Behind a rover's face plate, one part holds camera, lens and lamps and fixes the plate to the frame. The origin is the middle of the plate's back: x across, z up, depth rearward.

- Plate: M2 threads at (±15, ±8.5). It goes on after focusing.
- Lens: M12 × 0.5 on the centre, thread reaching 6 mm deep. It is focused by turning and then locked.
- Camera board: 24 × 20 mm, holes at (±9, 0). Its sensor stands 1 mm forward of the board.
- Two 5 mm LEDs with 5.8 mm flanges at x = 22, z = ±6.25.
- A range sensor on the plate has a plug of 6 × 2.9 mm, standing back at x = -22.
- Frame: floor at z = -12, M2.5 screws from below at x = ±9, 5.5 mm deep; shoulders 8 mm deep, outside x = ±25.5.
- It stands in the hull's nose opening of 59 × 27 mm and carries a foam ring 2.2 mm high, which must be squeezed to 1.5 mm all round.
- Two a year.

Lens and sensor must stay square to each other, so both sit on one block of 6061, milled from both sides.

It measures 56 × 24 × 8 mm. The width brings it onto the frame's shoulders, and the height centres the lens above the floor. Both leave 1.5 mm to the nose opening, as the foam ring needs. With the board on the back, the sensor's face lies 7 mm deep and the lens ends at 6, which leaves 1 mm between them, so the lens can be turned in a little without touching. An M2 set screw from the top locks the thread.

The plate's screws pass through from behind, with their heads sunk 3 mm. Their recesses begin 12.9 mm from the centre and the board ends at 12, so the plate can go on with the camera already in place and in focus.

The lamps drop in from behind onto 6.2 mm seats. An 8.5 mm hole lets the range sensor's plug through. Two M2.5 threads, 6 mm deep, hold the block to the floor.

CAD program (OpenSCAD, mm):

```openscad
// Camera bracket.

$fn = 96;

FRAME_H = 30;
FRAME_FLOOR = 3;
FLOOR_Z = FRAME_FLOOR - FRAME_H / 2;
RANGE_X = -22;
LAMP_X = 22;
LAMP_PITCH = 12.5;
LAMP_HOLE = 5.1;
LAMPS = [for (s = [-1, 1]) [LAMP_X, s * LAMP_PITCH / 2]];
BRACKET_W = 56;
BRACKET_T = 8;
BRACKET_CORNER = 2;
BRACKET_H = -2 * FLOOR_Z;
PLATE_SCREWS = [for (x = [-15, 15], z = [-8.5, 8.5]) [x, z]];  // beside the camera board, so the plate goes on after focusing
CAMERA_SCREWS = [[-9, 0], [9, 0]];  // board camera with M12 x 0.5 lens
BRACKET_SCREWS = [for (x = [-9, 9]) [x, 5.5]];
LENS_THREAD = 12;
FOCUS_SCREW_AT = [0, 3, BRACKET_H / 2];
LAMP_SEAT_D = 6.2;
LAMP_SEAT = 5.5;
RANGE_WAY_D = 8.5;
HEAD_SINK_D = 4.2;
HEAD_SINK = 3;
THREADS = [[2, 0.4, 2.4], [2.5, 0.45, 2.9]];  // size, pitch, clearance
BRACKET_THREAD_L = 6;
eps = 0.01;

function thread(size) = [for (t = THREADS) if (t[0] == size) t][0];
function clearance(size) = thread(size)[2];
function tap_drill(size) = size - thread(size)[1];

// How deep a blind hole is drilled for that depth of thread.
function drilled_depth(size, depth) = depth + 2 * thread(size)[1];

// A hole that goes down from z = 0, to be subtracted.
module hole(d, depth) {
    translate([0, 0, -depth])
        cylinder(d = d, h = depth + eps);
}

// A tapped hole that goes down from z = 0, to be subtracted.
module blind_thread(size, depth) {
    hole(size, depth);
    hole(tap_drill(size), drilled_depth(size, depth));
}

// A through hole with a wider seat, down from z = 0, to be subtracted.
module counterbore_hole(d, seat_d, seat) {
    hole(d, BRACKET_T + eps);
    hole(seat_d, seat);
}

module facing_back(y, spots) {
    for (p = spots)
        translate([p[0], y, p[1]])
            rotate([-90, 0, 0])
                children();
}

module facing_down(z, spots) {
    for (p = spots)
        translate([p[0], p[1], z])
            rotate([180, 0, 0])
                children();
}

module bracket_profile() {
    difference() {
        offset(r = BRACKET_CORNER)
            offset(delta = -BRACKET_CORNER)
                square([BRACKET_W, BRACKET_H], center = true);
        circle(d = LENS_THREAD);
        translate([RANGE_X, 0])
            circle(d = RANGE_WAY_D);
        for (p = CAMERA_SCREWS)
            translate(p)
                circle(d = 2);
    }
}

module bracket() {
    difference() {
        translate([0, BRACKET_T, 0])
            rotate([90, 0, 0])
                linear_extrude(BRACKET_T)
                    bracket_profile();
        facing_back(BRACKET_T, LAMPS)
            counterbore_hole(LAMP_HOLE, LAMP_SEAT_D, LAMP_SEAT);
        facing_back(BRACKET_T, PLATE_SCREWS)
            counterbore_hole(clearance(2), HEAD_SINK_D, HEAD_SINK);
        facing_down(-BRACKET_H / 2, BRACKET_SCREWS)
            blind_thread(2.5, BRACKET_THREAD_L);
        translate(FOCUS_SCREW_AT)
            hole(2, BRACKET_H / 2);
    }
}

bracket();
```
